- A lithium pouch cell lies in the belly of a toy quadcopter, under a circuit board. This part fills the space between them, stops the cell moving, and pushes the board up against its latches.
- Cell's top face: 13 × 13.5 mm, with edges rounded at 1 mm.
- Board's underside: flat above the cell, and bare but for the charge socket's two soldered holes, 0.65 mm wide, near the front. The socket's legs end inside the board.
- Gap over the thickest new cell, 7.5 mm: 1.45 mm as the latches close, 1.55 mm once their play is taken up, 0.95 mm when an old cell has swollen.
- The pouch must not be dented or cut, and the cell must be replaceable.
- Fitted by hand, 100,000 a year.

Over the thickest cell the gap varies between 0.95 and 1.55 mm, and the part must push at every value without hurting a soft pouch. Open-cell foam does this; solid rubber hardly changes volume and would press hard on a swollen cell.

At 2 mm thick the foam is squeezed by 0.55 / 2 = 28 % at closing, 23 % once the latches have settled, and 53 % over a swollen cell. A new cell 0.45 mm thinner than the thickest would leave it slack. The cell must therefore be ordered at 7.25 mm or more: the gap is then at most 1.8 mm, and the foam still squeezed by 10 %.

The pad is 12 by 12.5 mm, 0.5 mm inside the pouch's edge all round, so the push is spread over nearly the whole face. Corners are R1. It is cut from double-sided adhesive strip with a steel-rule die, a cheap tool for a flat shape. The adhesive holds the cell in place, and the pad peels off the board when the cell is changed. It covers the socket's two holes, whose solder must not stand out below the board.

CAD program (CadQuery, mm):

```python
"""Cell pad."""

import cadquery as cq

PAD_W = 12
PAD_L = 12.5
PAD_T = 2
PAD_CORNER = 1

result = (
    cq.Workplane("XY")
    .rect(PAD_W, PAD_L)
    .extrude(PAD_T)
    .edges("|Z")
    .fillet(PAD_CORNER)
)
```
